A welding robot's pedestal needs a foot that holds it to a concrete floor. A square steel column, 280 mm outside with 20 mm corner radii, is welded upright on its centre, and four 10 mm stiffeners run out along the diagonals from 190 to 320 mm from the centre. Eight M16 wedge anchors hold it down; their nuts need room for a socket beside column and stiffeners. When an axis hits its end stop at full speed, the foot sees about 4 kN m of tilt and 5 kN m of twist. The floor space is 600 mm square, and 800 are needed a year.

The plate has to spread 4 kN m of tilt over eight anchors within 600 mm. I make it 540 mm square, plasma-cut from 20 mm S235, which welds readily to the column.

The anchor holes are 18 mm, in pairs at 235 × 165 and 165 × 235 mm from the centre lines. That puts each one 49 mm from a diagonal, so a socket passes the stiffeners. If the plate tips about its edge, the furthest anchors pull 4,000,000 × 505 / 913,000 = 2.2 kN each. The twist adds 5,000 / (8 × 0.287) = 2.2 kN of shear. Bending at the column's face is then about 14 MPa on the lifted side and 33 on the other, so strength doesn't set the thickness; the rest is stiffness under the torch.

The corners are rounded to 20 mm and the upper outer edge has a 1 mm chamfer, since it stays open to feet and paint. A 100 mm hole lies in the middle.

The model, in CadQuery:

```python
"""Floor plate."""

import cadquery as cq

CLEAR = {3: 3.4, 4: 4.5, 5: 5.5, 6: 6.6, 8: 9, 10: 11, 12: 13.5, 16: 18}

FLOOR_PLATE = 540
FLOOR_T = 20
VENT_D = 100
PLATE_CHAMFER = 1  # on the plates' open edges
ANCHOR_HOLES = [(x * long / 2, y * wide / 2)
                for long, wide in ((330, 470), (470, 330))
                for x, y in ((1, 1), (-1, 1), (-1, -1), (1, -1))]

result = (
    cq.Workplane("XY")
    .box(FLOOR_PLATE, FLOOR_PLATE, FLOOR_T, centered=(True, True, False))
    .edges("|Z").fillet(20)
    .faces(">Z").edges().chamfer(PLATE_CHAMFER)
    .faces(">Z").workplane(origin=(0, 0, FLOOR_T))
    .hole(VENT_D)
    .pushPoints(ANCHOR_HOLES)
    .hole(CLEAR[16])
)
```
